Each of a robot's two water disruptors lies in a cradle that is turned by hand to aim it and then locked, and this pin is the pivot. The pin sits under the cradle's flat plate, held by an M10 countersunk screw from above, and drops into a 24 mm bore, 25 mm deep, in the clamp below. An M8 lock screw enters that bore from the side, 13 mm below the plate. With the lock screw eased the cradle must turn freely but not lift out, since the arm may hold it at any angle; tightened, it must stay put. Cradle and disruptor weigh about 3.5 kg, everything stands in rain, and 60 pins are needed a year.

The pin is wetted, turned by hand and pressed by a screw tip, so paint wouldn't last on it. I turn it from 304 stainless steel, which needs no coating.

Its diameter is 23.96 mm, a sliding fit in the 24 mm bore, and its length of 24 mm leaves 1 mm free at the bottom.

A groove 9 mm wide and 21 mm in diameter is centred 13 mm below the top. The M8 lock screw reaches into it. Backed off by half a turn, 0.63 mm, the screw's tip still stands about 0.85 mm behind the groove's shoulders and keeps the pin in; tightened, it bears on the groove's floor. The groove is only 1.48 mm deep, so a full turn leaves 0.23 mm and about 1.2 turns free the pin, and the disruptor can fall. The clamp must therefore be marked "ease half a turn only" beside the screw. Any burr the screw's tip raises on the groove's floor stays below the sliding surface.

The M10 thread runs right through, and 5.5 mm of wall remains round it at the groove. A 1 mm chamfer at the lower end helps the cradle find its bore.

CAD program (build123d, mm):

```python
"""Swivel pin. Fast under the cradle. The screw in the clamp's side bears in its groove: eased, it lets the cradle turn but not lift out."""

import math
from types import SimpleNamespace as Sizes
from build123d import *

SLIP = 0.04
LEAD_IN = 0.5
SWIVEL = Sizes(d=24, long=24, neck=21, groove=9, lock=13)


def outline(corners, plane=Plane.XY):
    """A sketch through corners (u, v) or (u, v, radius)."""
    points, turns = [Vector(*c[:2]) for c in corners], []
    for k, (corner, p) in enumerate(zip(corners, points)):
        a, b = (points[k - 1] - p).normalized(), (points[(k + 1) % len(points)] - p).normalized()
        r, half = corner[2] if len(corner) > 2 else 0, math.radians(a.get_angle(b)) / 2
        turns.append([p + a * (r / math.tan(half)), p + (a + b).normalized() * (r / math.sin(half) - r), p + b * (r / math.tan(half))] if r else [p])
    with BuildSketch(plane) as sketch:
        with BuildLine():
            for turn, after in zip(turns, turns[1:] + turns[:1]):
                if len(turn) == 3:
                    ThreePointArc(*turn)
                if (turn[-1] - after[0]).length > 1e-6:
                    Line(turn[-1], after[0])
        make_face()
    return sketch.sketch


def turned(*profile):
    """Revolves a profile of (diameter, z) or (diameter, z, chamfer) about z."""
    points, corners = [Vector(c[0] / 2, c[1]) for c in profile], []
    for k, (corner, p) in enumerate(zip(profile, points)):
        near = (points[k - 1], points[(k + 1) % len(points)])
        corners += [p + (q - p).normalized() * corner[2] for q in near] if len(corner) > 2 else [p]
    revolve(outline([(p.X, p.Y) for p in corners], Plane.XZ), Axis.Z)


d, low, high = SWIVEL.d - SLIP, -SWIVEL.lock - SWIVEL.groove / 2, SWIVEL.groove / 2 - SWIVEL.lock
with BuildPart() as part:
    turned((10, -SWIVEL.long), (d, -SWIVEL.long, 1), (d, low), (SWIVEL.neck, low), (SWIVEL.neck, high), (d, high), (d, 0, LEAD_IN), (10, 0))

result = part.part
```
